- Closes a small gearbox beside a toy car's wheel, and carries the wheel's axle.
- Datum: the axle's axis, and the case's rim as Y 0, outward positive.
- The rim spans X -12.4 to 22.5 and Z -12.4 to 27.3. Screw bosses end at Y -2.1, at (-6.7, 20.8) and (19, 8.1), each in a recess 7.8 mm across. Their 2.3 mm screws have heads 4.4 mm across and 1.9 mm high.
- Fixed 2 mm gear pins, ending at Y 0.9: at (0, 13.5), with its gear's face at Y -0.2, and at (8, 18.6), with its gear's face at Y -3.7. The axle's own gear, 21 mm across, has its face at Y -0.3.
- Axle: 3 mm steel, up to 1,300 rpm. Its inner bearing is at Y -3.9, and the wheel's mid plane at Y 12. The wheel is hollow inside, 33 mm across, up to its hub at Y 8.3.
- Away from the axle, the toy's wall stands at Y 2.1 at Z 7.5, and leans in to Y 1.75 at Z 27.3.
- The whole toy, 5.6 N, may rest on one wheel; falls come on top.
- Greased. One design for left and right, 200,000 a year.

The wheel hangs outside the gearbox, so the axle's bearing matters most. A bore in the plate alone would end at Y 1.6, and the load on it would be 15.9 / 5.5 = 2.9 times the wheel's. I run a 7 mm tube on into the hollow wheel, to Y 7.9. That brings it down to 15.9 / 11.8 = 1.35 times, or 7.6 N, and leaves 0.4 mm to the hub. The bore is 3.1 mm.

The plate is 1.6 mm thick, to stay inside the toy's wall. For the same reason the screw heads sink into two posts that reach down to the case's bosses.

The pin at (0, 13.5) ends in a shallow blind hole in the plate. The other gear sits lower, so a boss reaches 3.5 mm inward, holds its pin and stops 0.2 mm short of the gear. I mould the cover in nylon (PA6), which runs well on greased steel; every feature lies along the draw.

The part in CadQuery (millimetres):

```python
"""Drive cover. Y counts from the toy's middle: the case's rim, Y 0 in the brief, lies at Y 33.5 here."""

import math
import cadquery as cq

DRAFT = 1
PIN_DRAFT = 0.6
CLEAR_D = 2.6
WELL_D = 7.4
WELL_BORE = 5
WELL_FLOOR = 1.6
FINE_M = 0.5
GEAR_PIN_D = 2
AXLE_D = 3
WHEEL_Y = (38, 53)
DRIVE_PINION, DRIVE_BIG, DRIVE_SMALL, DRIVE_OUTPUT = 10, 24, 14, 40
DRIVE_MOTOR = (15, 13.7)
COMPOUND_L = 6.2
LEVEL_Y = (23.6, 27.1, 30.5)
DRIVE_PIN_Y = (22.4, 34.4)
CASE_Y = (29, 33.5, 35.1)
CASE_OUTLINE = [(-12.4, -12.4, 12.2), (12.4, -12.4, 12.2), (12.4, 4.6, 1), (22.5, 4.6, 3.4), (22.5, 18, 4), (14, 27.3, 6), (-5, 27.3, 6), (-12.4, 20, 6)]
CASE_SCREWS, CASE_BOSS_Y = [(-6.7, 20.8), (19, 8.1)], 31.4


def tan(degrees):
    return math.tan(math.radians(degrees))


def polar(centre, radius, degrees):
    return (centre[0] + radius * math.cos(math.radians(degrees)), centre[1] + radius * math.sin(math.radians(degrees)))


def bearing(a, b):
    return math.degrees(math.atan2(b[1] - a[1], b[0] - a[0]))


def crossing(a, ra, b, rb):
    """The point ra from a and rb from b, to the left of the way from a to b."""
    d = math.dist(a, b)
    return polar(a, ra, bearing(a, b) + math.degrees(math.acos((ra * ra + d * d - rb * rb) / (2 * ra * d))))


def centres(module, *teeth):
    return module * sum(teeth) / 2


SECOND_GEAR = (0, centres(FINE_M, DRIVE_SMALL, DRIVE_OUTPUT))
FIRST_GEAR = crossing(SECOND_GEAR, centres(FINE_M, DRIVE_SMALL, DRIVE_BIG), DRIVE_MOTOR, centres(FINE_M, DRIVE_PINION, DRIVE_BIG))


def outline(workplane, corners):
    """A closed wire through corners (x, y, radius)."""
    points = [cq.Vector(x, y) for x, y, _ in corners]
    rounds = []
    for k, (_, _, radius) in enumerate(corners):
        come = (points[k] - points[k - 1]).normalized()
        go = (points[(k + 1) % len(points)] - points[k]).normalized()
        trim = radius * math.tan(come.getAngle(go) / 2)
        rounds.append((points[k] - come * trim, points[k] + go * trim))
    wire = workplane.moveTo(rounds[-1][1].x, rounds[-1][1].y)
    for start, end in rounds:
        wire = wire.lineTo(start.x, start.y).tangentArcPoint((end.x, end.y), relative=False)
    return wire.close()


def well_hole(x, z, depth):
    """A screw's way through a post whose end lies at CASE_BOSS_Y, with a wider bore for its head."""
    r, bore = CLEAR_D / 2, WELL_BORE / 2
    return (
        cq.Workplane("XY", origin=(x, CASE_BOSS_Y, z))
        .polyline([(0, 0), (r, 0), (r, WELL_FLOOR), (bore, WELL_FLOOR), (bore + depth * tan(PIN_DRAFT), depth), (0, depth)])
        .close()
        .revolve(360, (0, 0, 0), (0, 1, 0))
    )


def axle_hole(d, start, end, lead=0.3):
    """A straight hole along Y with a lead-in at each end."""
    r = d / 2
    return (
        cq.Workplane("XY")
        .polyline([(0, start), (r + lead, start), (r, start + lead), (r, end - lead), (r + lead, end), (0, end)])
        .close()
        .revolve(360, (0, 0, 0), (0, 1, 0))
    )


_, split, outside = CASE_Y
rim = cq.Workplane("XZ", origin=(0, split, 0))

cover = outline(rim, CASE_OUTLINE).extrude(split - outside, taper=DRAFT)

boss_l = split - CASE_BOSS_Y
inside = outline(rim, CASE_OUTLINE).extrude(boss_l, taper=DRAFT)
for x, z in CASE_SCREWS:
    boss = (
        cq.Workplane("XZ", origin=(x, split, z))
        .circle(WELL_D / 2 + boss_l * tan(DRAFT))
        .extrude(boss_l, taper=DRAFT)
    )
    cover = cover.union(boss.intersect(inside))

# the axle's bearing
cover = cover.union(
    cq.Workplane("XZ", origin=(0, split, 0))
    .circle(7 / 2)
    .extrude(split - WHEEL_Y[0] - 3.4, taper=DRAFT)
)
cover = cover.union(
    cq.Workplane("XZ", origin=(FIRST_GEAR[0], split + 0.5, FIRST_GEAR[1]))
    .circle(4.4 / 2)
    .extrude(split + 0.3 - LEVEL_Y[0] - COMPOUND_L, taper=DRAFT)
)

cover = cover.cut(
    cq.Workplane("XZ", origin=(0, DRIVE_PIN_Y[1] + 0.1, 0))
    .pushPoints([FIRST_GEAR, SECOND_GEAR])
    .circle((GEAR_PIN_D + 0.05) / 2)
    .extrude(8)
)
cover = cover.cut(axle_hole(AXLE_D + 0.1, split, WHEEL_Y[0] + 3.4))

# The cover's screws lie in wells, so that their heads stay inside the toy's wall.
for x, z in CASE_SCREWS:
    cover = cover.cut(well_hole(x, z, 5))

result = cover
```
